In a tug's suspension, a coil spring stands inside a hollow column and presses up against a fixed cap. The column turns ±90°, so a thrust bearing sits between spring and cap. This piece keeps bearing and spring centred under the cap.

Heights are from the cap's underside.

- Cap: 4 mm steel with a 10.3 mm hole. The deck is 1 mm above it.
- Thrust bearing 51102: 15 mm bore, 28 mm outside, 9 mm high.
- Spring: 27 mm outside, 19 mm inside, below the bearing.
- Column: 29 mm bore. Its rim rises right up to the cap when the wheels are lifted.
- Force: 460 N in travel, 665 N lifted.
- The parts are dropped in loose, one on another, before the cap goes on.
- 120 a year.

Three things on one axis need centring, so this is a stepped pin, turned in one piece from free-cutting steel bar.

A spigot 10 mm across enters the cap's hole. It is 3.5 mm high and stays below the cap's top, clear of the deck. Under it, a flange 28 mm across and 2 mm thick spreads the force over the bearing's upper washer. It can't be much wider, because the column's 29 mm bore comes up round it. The pressure on the cap is only about 1 MPa, so strength isn't in question.

The stem is 14.8 mm across, a loose fit in the bearing, and reaches 25 mm down. That is through the bearing and 14 mm into the spring, whose top coils it keeps within about 2 mm of centre. Its end has a 1 mm chamfer, to find the bearing and spring during assembly.

The part in CadQuery (millimetres):

```python
"""Spring guide. Centres the upper thrust bearing under the cap; z = 0 on the cap."""

import cadquery as cq

B51102 = (15, 28, 9)
GUIDE_FLANGE_T = 2


def turned(profile):
    """The half section (radius, z) of a round piece."""
    return cq.Workplane("XZ").polyline(profile).close().revolve(360, (0, 0, 0), (0, 1, 0))


stem, flange, t = B51102[0] / 2 - 0.1, B51102[1] / 2, GUIDE_FLANGE_T
guide = turned([(0, -25), (stem - 1, -25), (stem, -24), (stem, -t), (flange, -t), (flange, 0), (5, 0), (5, 3), (4.5, 3.5), (0, 3.5)])

result = guide
```
